This part carries a jointed arm on its waist bearing, turning ±150°. Ten a year. Heights count up from the bearing's upper face; angles are about the waist axis.

- Below: bearing outer ring Ø295, twelve M10 screws on radius 135. Its inner ring, inside Ø241, must run free.
- Drive housing: spigot Ø169.9, Ø200 flange seated at 27, twelve M6 screws on radius 92, Ø6 dowels there at 15° and 195°.
- Column, standing at 125: eight M10 screws on radius 173, 6° either side of each diagonal; Ø10 dowels on radius 176 at 45° and 225°.
- M12 × 1 switch on radius 180 at 135°.
- The fixed base has a Ø498 ring, top at 23, to be covered; and a Ø66 buffer at radius 200, 180°, from 18 to 81, with a Ø54 steel head up to 89. The buffer must stop the turn just past each end.
- Loads: 380 N m tipping, 700 N m drive peak, and a run into the buffer at 90°/s with about 160 J: 92 in the motor's rotor and some 70 in the outstretched arm. Chips and dust.

The drive has to sit low while the column stands 98 mm above it, so the shape is a dish inside a deck. From solid, the blank would be Ø500 × 129 mm and weigh 68 kg, so it is sand-cast in A356, heat-treated to T6, with 1.5° of draft.

The dish is Ø296 at its 27 mm floor, which takes bearing and drive on opposite faces. The drive's bore is cut from below in the same holding as the bearing's seat, so they share an axis. A 4 mm deep rim locates the bearing, and a 2 mm relief frees its inner ring.

A 12 mm deck reaches out to an 11 mm skirt that ends 3 mm above the base's ring. A Ø380 boss raises the column's seat and gives its M10 threads at least 22 mm of metal. The dish has widened to Ø301 there, and the column's 300 × 296 mm foot leaves a slit up to 2.6 mm wide and 55 mm long at each of its longer edges. A bead of silicone, laid round the foot once the column is screwed down, closes them against chips and dust; whenever the column has been off, it is laid afresh.

Two ribs at ±16° hang under the deck and meet the buffer about 1.2° past 150°. At 700 N m each takes 700/0.2 = 3.5 kN. A run into the buffer is far harder. The buffer can give only (66 − 54)/2 = 6 mm, less 0.2 mm for the rib's slope, before the rib strikes the post's steel head; if it takes up the 160 J in those 5.8 mm, they peak at 2 × 160/0.0058 = 55 kN. So each rib is 20 mm thick at its lower edge, and tied to dish, deck and skirt. Held at dish and skirt, 75 mm apart, and taken as 71 × 20 mm throughout, it bends with 55 × 75/8 = 516 N m, or 109 MPa. A356 yields at about 165 MPa in T6 but near 80 as cast, so the heat treatment can't be left out. Whether the buffer takes up 160 J in 5.8 mm must be tried in a press before the waist runs at 90°/s; if it is too soft, it must be of a harder grade, or the rib hits steel.

The ribs have the same 1.5° of draft as the rest, so they widen by 1.9 mm a side up to the deck. With 1 mm a side they would have only 0.8°, and could tear the sand as the pattern is drawn.

The model, in CadQuery:

```python
"""Turntable."""

import math
import cadquery as cq

PITCH = {3: 0.5, 4: 0.7, 5: 0.8, 6: 1, 8: 1.25, 10: 1.5, 12: 1.75, 16: 2, 20: 2.5}
WIDE_PLAY = 0.1
TIGHT = 0.03
DOWEL = 10
DOWEL_L = 20


def circle_of(radius, count, start=0):
    return [(radius * math.cos(a), radius * math.sin(a)) for a in (math.radians(start + 360 * k / count) for k in range(count))]


TABLE_D = 500
RING_WALL = 11
DRAFT = 1.5
PLATFORM = 4
WAIST_BEARING = dict(bore=160, outer=295, width=35, pitch=227.5, roller=14, count=12, inner_circle=92, outer_circle=135, thread=10, head=17.5, sink=10.8)
TABLE_FLOOR, DISH_D, DISH_WALL = 27, 296, 14
SKIRT_FOOT, DECK, DECK_T, BOSS_TOP, BOSS_D = 26, 115, 12, 125, 380
STOP_ANGLE, STOP_T, STOP_FOOT, WAIST_SWITCH = 16, 20, 32, circle_of(180, 1, 135)
DISH_R, FILLET = DISH_D / 2 + DISH_WALL + 1, 6
COLUMN_SCREWS = circle_of(173, 4, 39) + circle_of(173, 4, 51)
COLUMN_DOWELS = circle_of(176, 2, 45)
HOUSING_PILOT = 170
HOUSING_SCREWS, HOUSING_DOWELS, HOUSING_DOWEL = circle_of(92, 12), circle_of(92, 2, 15), (6, 36)
MIDDLE = [(0, 0)]


def above(z):
    return cq.Workplane("XY", origin=(0, 0, z))


def below(z):
    return cq.Workplane(cq.Plane(origin=(0, 0, z), xDir=(1, 0, 0), normal=(0, 0, -1)))


def holes(body, face, points, d, depth):
    return body.cut(face.pushPoints(points).circle(d / 2).extrude(-depth))


def seat(body, face, d, depth, lead=0.5):
    """A bore with a lead-in."""
    cone = cq.Solid.makeCone(d / 2 + lead, d / 2, lead, face.plane.origin, face.plane.zDir * -1)
    return holes(body, face, MIDDLE, d, depth).cut(cq.Workplane(obj=cone))


def tapped(body, face, points, size, depth):
    """A blind thread, with the tap drill's room under it."""
    pitch = PITCH[size]
    body = holes(body, face, points, size, depth)
    return holes(body, face, points, size - pitch, depth + 2 * pitch)


def outline(points):
    """A closed outline; a third number rounds that corner."""
    sketch = cq.Sketch().polygon([p[:2] for p in points + points[:1]])
    for x, y, radius in [p for p in points if len(p) > 2]:
        sketch = sketch.reset().vertices(cq.selectors.NearestToPointSelector((x, y, 0))).fillet(radius)
    return sketch.reset()


LEAN = math.tan(math.radians(DRAFT))


def turntable_casting():
    """The turntable's cast shape: a dish for the drive, a deck, a skirt over the base's ring, and two stop ribs."""
    r, dish, under, low, top = TABLE_D / 2, DISH_D / 2, DECK - DECK_T, -PLATFORM, BOSS_TOP
    lean = (under - SKIRT_FOOT) * LEAN
    profile = outline([(0, low), (DISH_R - (SKIRT_FOOT - low) * LEAN, low), (DISH_R + lean, under, FILLET), (r - RING_WALL - 2 * lean, under, FILLET), (r - RING_WALL, SKIRT_FOOT), (r, SKIRT_FOOT),
                       (r - (DECK - SKIRT_FOOT) * LEAN, DECK, 3), (BOSS_D / 2, DECK, 3), (BOSS_D / 2 - (top - DECK) * LEAN, top), (dish + (top - TABLE_FLOOR) * LEAN, top), (dish, TABLE_FLOOR, FILLET), (0, TABLE_FLOOR)])
    casting = cq.Workplane("XZ").placeSketch(profile).revolve(360, (0, 0, 0), (0, 1, 0))

    rib_lean = (under + 1 - STOP_FOOT) * LEAN
    rib = [(-STOP_T / 2, STOP_FOOT), (STOP_T / 2, STOP_FOOT), (STOP_T / 2 + rib_lean, under + 1), (-STOP_T / 2 - rib_lean, under + 1)]
    for side in (-1, 1):
        angle = side * STOP_ANGLE

        def at_root(edge):
            """The rib's edges against the dish, deck and skirt, without the long edges of its foot."""
            c = edge.Center()
            on_rib = math.hypot(c.x, c.y) > dish and abs(math.degrees(math.atan2(c.y, c.x)) - angle) < 5
            foot = edge.geomType() == "LINE" and c.z < STOP_FOOT + 1
            return on_rib and STOP_FOOT - 1 < c.z < under + 1 and not foot

        stop = (
            cq.Workplane("YZ", origin=(DISH_R - 5, 0, 0))
            .polyline(rib)
            .close()
            .extrude(r - RING_WALL - DISH_R + 10)
            .rotate((0, 0, 0), (0, 0, 1), angle)
        )
        casting = casting.union(stop).edges().filter(at_root).fillet(3)
    return casting


b = WAIST_BEARING
table = turntable_casting()
table = seat(table, below(-PLATFORM), b["outer"] + WIDE_PLAY, PLATFORM)
table = holes(table, below(0), MIDDLE, b["pitch"] + b["roller"], 2)
table = seat(table, above(TABLE_FLOOR), HOUSING_PILOT, TABLE_FLOOR)
table = tapped(table, below(0), circle_of(b["outer_circle"], b["count"]), 10, 18)
table = holes(table, above(TABLE_FLOOR), HOUSING_SCREWS, 6, TABLE_FLOOR)
table = holes(table, above(TABLE_FLOOR), HOUSING_DOWELS, HOUSING_DOWEL[0] - TIGHT, TABLE_FLOOR)
table = holes(table, above(BOSS_TOP), COLUMN_SCREWS, 10, BOSS_TOP - DECK + DECK_T + FILLET)
table = holes(table, above(BOSS_TOP), COLUMN_DOWELS, DOWEL - TIGHT, DOWEL_L / 2)
table = holes(table, above(BOSS_TOP), WAIST_SWITCH, 12, BOSS_TOP - DECK + DECK_T + FILLET)  # M12 x 1

result = table
```
